- Passes the angle of a swivelling drive unit to a sensor beside it. The unit turns 90° each way.
- The sensor reads one full turn without ambiguity. Its shaft is 60 mm from the swivel axis and carries a module 1 pinion with 48 teeth, at heights 225 to 230 mm.
- The disc sits on a hollow steel neck of 34.07 mm diameter, with a 28 mm bore, and must not slip or need a key.
- Under it, at 224 mm, end the neck's shoulder, 45 mm across, and the inner ring of a 45 x 68 x 12 ball bearing. The bearing's fixed housing, 82 mm across, ends at the same height.
- The disc also keeps that inner ring from climbing. During assembly the unit hangs from it with 240 N.
- Torque: only the sensor's friction.
- Indoors, 400 a year.

The centre distance settles the teeth: 2 x 60 - 48 = 72 at module 1. The pinion then turns 1.5 times as far as the unit, 135° each way, which stays within one turn of the sensor.

The teeth carry almost nothing, so the press fit chooses the steel. With a 34 mm bore the interference is 0.07 mm. If the neck didn't give at all, the bore would see about 365 MPa of hoop tension under 224 MPa of pressure. Together they count as about 515 MPa, more than plain mild steel stands. 42CrMo4, quenched and tempered, yields at 650 MPa in this size and has reserve even then.

I turn the blank and hob the teeth, 5 mm wide, the same as the pinion. A collar 50 mm across and 1 mm high stands below them. It bears on the shoulder and on the bearing's inner ring, and holds the teeth 1 mm clear of the fixed housing.

A 0.5 mm lead-in at the bore's lower end starts the pressing straight. The disc is blackened, as a thicker coating would change the fit.

The model, in build123d:

```python
"""Toothed disc. Pressed on the sleeve's neck; it drives nothing but the angle sensor."""

from math import acos, cos, degrees, pi, radians, sin, tan
from build123d import *

SEAT_TOP = 224
PIVOT_BORE = 45
NECK_D = 34
DISC_TEETH = 72
DISC_Z = (225, 230)
CUT = Mode.SUBTRACT
X, Y, Z = Vector(1, 0, 0), Vector(0, 1, 0), Vector(0, 0, 1)
WAY = {"x": X, "y": Y, "z": Z}


def point(axis, at, spot):
    u, v = spot[:2]
    return Vector({"x": (at, u, v), "y": (u, at, v), "z": (u, v, at)}[axis])


def polar(r, angle, centre=(0, 0)):
    return centre[0] + r * cos(radians(angle)), centre[1] + r * sin(radians(angle))


def sketch(axis, at, outline):
    """A closed outline. A third number rounds that corner, a negative one chamfers it; "arc" marks a point on an arc."""
    spots, nodes = [point(axis, at, p) for p in outline], []
    for k, corner in enumerate(outline):
        here, r = spots[k], corner[2] if len(corner) > 2 else 0
        if r == "arc" or not r:
            nodes.append((here, r == "arc"))
            continue
        back, on = (spots[k - 1] - here).normalized(), (spots[(k + 1) % len(spots)] - here).normalized()
        half = acos(back.dot(on)) / 2
        reach = r / tan(half) if r > 0 else -r
        bulge = [(here + (back + on).normalized() * (r / sin(half) - r), True)] if r > 0 else []
        nodes += [(here + back * reach, False), *bulge, (here + on * reach, False)]
    edges = []
    for k, (here, on_arc) in enumerate(nodes):
        after, arc_next = nodes[(k + 1) % len(nodes)]
        if on_arc:
            edges.append(Edge.make_three_point_arc(nodes[k - 1][0], here, after))
        elif not arc_next and (after - here).length > 1e-6:
            edges.append(Edge.make_line(here, after))
    return Face(Wire(edges))


def prism(axis, a, b, *outlines, mode=Mode.ADD):
    extrude([sketch(axis, a, o) for o in outlines], amount=abs(b - a), dir=WAY[axis] * (1 if b > a else -1), mode=mode)


def rod(axis, a, b, d, spots=((0, 0),), mode=Mode.ADD):
    with Locations(*[Plane(point(axis, (a + b) / 2, s), z_dir=WAY[axis]) for s in spots]):
        Cylinder(d / 2, abs(b - a), mode=mode)


def holes(axis, a, b, d, spots=((0, 0),)):
    rod(axis, a, b, d, spots, CUT)


def cone(axis, a, b, da, db, spots=((0, 0),), mode=CUT):
    with Locations(*[Plane(point(axis, (a + b) / 2, s), z_dir=WAY[axis] * (1 if b > a else -1)) for s in spots]):
        Cone(da / 2, db / 2, abs(b - a), mode=mode)


def gear(module, teeth):
    """Involute teeth, 20 degrees, with a tooth on +x and a tenth of a module of backlash."""
    pitch_r = module * teeth / 2
    base, root, tip = pitch_r * cos(radians(20)), pitch_r - 1.25 * module, pitch_r + module
    involute = lambda r: tan(acos(min(base / r, 1))) - acos(min(base / r, 1))
    half = lambda r: degrees((pi / 2 - 0.1) / teeth + involute(pitch_r) - involute(r))
    start, outline = max(base, root), []
    for k in range(teeth):
        flank = lambda r, side: polar(r, 360 * k / teeth + side * half(r))
        foot = lambda side: [flank(root, side)] if base > root else []
        outline += [*foot(-1), flank(start, -1), (*flank(pitch_r, -1), "arc"), flank(tip, -1), (*polar(tip, 360 * k / teeth), "arc"),
                    flank(tip, 1), (*flank(pitch_r, 1), "arc"), flank(start, 1), *foot(1)]
    return outline


with BuildPart() as disc:
    prism("z", *DISC_Z, gear(1, DISC_TEETH))
    rod("z", SEAT_TOP, DISC_Z[0], PIVOT_BORE + 5)
    holes("z", SEAT_TOP, DISC_Z[1], NECK_D)
    cone("z", SEAT_TOP, SEAT_TOP + 0.5, NECK_D + 1, NECK_D)

result = disc.part
```
